In a cutter head's right-angle drive, this vertical shaft takes 0.5 N m at 6,000 rpm, and up to 13,000 rpm at less torque, from a coupling hub down to a mitre gear. Measured up from the point where the gear axes cross, it carries the gear (6 mm bore, 2 mm keyway) from 5.6 to 12 mm, a 0.5 mm shim and a loose 8 mm bore spacer up to 16.4 mm, an 8 mm bore bearing to 22.4 mm, another from 40.1 to 44.1 mm, and the hub (6 mm bore, 2 mm keyway, standing on the shaft) from 46.5 to 53.5 mm. The bore round it between the bearings is 14 mm, only 3 mm is free below the gear, the gear pushes up with 60 N and plugging in pushes down with 50 N; 300 a year.

Torque is no trouble: on the 6 mm ends it makes 16 x 500 / (π x 6³) = 12 MPa before keyseats. Fits and wear decide, so the shaft is 42CrMo4, turned, hardened and ground.

Between the bearings it swells to 10 mm, which gives each inner ring a shoulder and clears the 14 mm bore by 2 mm all round. The journals are 8.005 mm for a light press. Grinding reliefs 0.9 mm wide let the rings seat fully. The 8 mm part ends at 46.5 mm, and the hub stands on that step.

At the gear, the shaft stops 0.2 mm inside the gear's front and its step lies 0.2 mm behind the shim. An M2.5 screw and washer can then clamp gear, shim, spacer and bearing as one stack. That keyseat runs out through the end, where the washer closes it. Its floor is only 0.55 mm from the screw's thread, the price of a 6 mm bore.

The part in build123d (millimetres):

```python
"""Input shaft."""

import math
from build123d import *

HEIGHT = 79.5
EDGE = 0.3
SPINDLE_Z = 10
CENTRES = 55.5
COUNTER_Z = SPINDLE_Z + CENTRES
TAP_DRILL = {2: 1.6, 2.5: 2.05, 3: 2.5, 4: 3.3, 5: 4.2}
SHAFT_D = 8  # the bore of every bearing; all have non-contact seals
GEAR_BEARING_W = 6
TAIL_BEARING_W = 4
JOURNAL = SHAFT_D + 0.005  # k5; the outer rings slide into H7 bores
WAVE_GAP = 0.9
KEY_W = 2
KEY_L = 6
KEYSEAT_DEPTH = 1.2
SLIP = 0.02
LOCK_L = 5.2
SPIGOT_H = 3
SHANK_LIP_Z = 31
LOWER_BEARING_Z = LOCK_L - SPIGOT_H + 0.2  # above HEIGHT; leaves room below for the threaded ring that holds this bearing's outer ring
UPPER_BEARING_Z = SHANK_LIP_Z - WAVE_GAP - TAIL_BEARING_W
HUB_L = 7
HUB_Z = 112
HUB_BORE = 6
GEAR_BORE = 6
GEAR_FRONT = 5.6
GEAR_BACK = 12
SHIM_T = 0.5  # nominal: picked by the gauged depth of the bearing's face, before the gear goes on
GEAR_SCREW_D = 2.5
GEAR_THREAD = 6
GEAR_DRILL = 7
GEAR_SHOULDER = GEAR_BACK + SHIM_T
RELIEF_W, RELIEF_DEPTH = 0.9, 0.2  # grinding relief at each shoulder
CLAMP_GAP = 0.2  # a shaft or step ends so far inside what is clamped on it
INPUT_BODY_D = 10
INPUT_LOWER = HEIGHT + LOWER_BEARING_Z + GEAR_BEARING_W - COUNTER_Z
INPUT_UPPER = HEIGHT + UPPER_BEARING_Z - COUNTER_Z
HUB_SHOULDER = HUB_Z - COUNTER_Z  # the jaw hub stands on it
INPUT_END = HUB_SHOULDER + HUB_L + 0.5
HUB_KEY_AT = HUB_SHOULDER + HUB_L / 2
GEAR_KEY_AT = (GEAR_FRONT + GEAR_BACK) / 2


def broken(corners):
    """Points (r, z) of a half section; a third number chamfers that corner."""
    points = []
    for before, corner, after in zip(corners[-1:] + corners[:-1], corners, corners[1:] + corners[:1]):
        here = corner[:2]
        if len(corner) == 2:
            points.append(here)
            continue
        for other in (before[:2], after[:2]):
            share = corner[2] / math.dist(here, other)
            points.append(tuple(a + (b - a) * share for a, b in zip(here, other)))
    return points


def half_section(corners):
    with BuildSketch(Plane.XZ) as section:
        Polygon(*broken(corners), align=None)
    return section.sketch


def relief(d, shoulder, way):
    """Corners from a shoulder's root, through its relief groove, onto the journal that lies that way."""
    root, end = d / 2 - RELIEF_DEPTH, shoulder + way * RELIEF_W
    return [(root, shoulder), (root, end), (d / 2, end)][::way]


GEAR_END, GEAR_STEP = GEAR_FRONT + CLAMP_GAP, GEAR_SHOULDER + CLAMP_GAP
GEAR_SEAT = [(0, GEAR_END), ((GEAR_BORE - SLIP) / 2, GEAR_END, EDGE), ((GEAR_BORE - SLIP) / 2, GEAR_STEP), (JOURNAL / 2, GEAR_STEP, 0.2)]
HUB_SEAT = [(JOURNAL / 2, HUB_SHOULDER, 0.2), ((HUB_BORE - SLIP) / 2, HUB_SHOULDER), ((HUB_BORE - SLIP) / 2, INPUT_END, EDGE), (0, INPUT_END)]
INPUT_SECTION = [
    *GEAR_SEAT, *relief(JOURNAL, INPUT_LOWER, -1), (INPUT_BODY_D / 2, INPUT_LOWER), (INPUT_BODY_D / 2, INPUT_UPPER), *relief(JOURNAL, INPUT_UPPER, 1), *HUB_SEAT]


def keyseat(shaft_d, at, length=KEY_L):
    with BuildSketch(Plane.YZ.offset(shaft_d / 2 - KEYSEAT_DEPTH)) as seat:
        with Locations((0, at)):
            SlotOverall(length, KEY_W, rotation=90)
    return seat.sketch


GEAR_KEYSEAT = (GEAR_BORE, GEAR_KEY_AT - KEY_W / 2, KEY_L + KEY_W)
HUB_KEYSEAT = (HUB_BORE, HUB_KEY_AT, KEY_L)
GEAR_END_FACE = Plane((0, 0, GEAR_END), z_dir=(0, 0, -1))

with BuildPart() as shaft:
    revolve(half_section(INPUT_SECTION), Axis.Z)
    for seat in (GEAR_KEYSEAT, HUB_KEYSEAT):
        extrude(keyseat(*seat), KEY_W, dir=(1, 0, 0), mode=Mode.SUBTRACT)
    with Locations(GEAR_END_FACE):
        Hole(GEAR_SCREW_D / 2, GEAR_THREAD)
        Hole(TAP_DRILL[GEAR_SCREW_D] / 2, GEAR_DRILL)

result = shaft.part
```
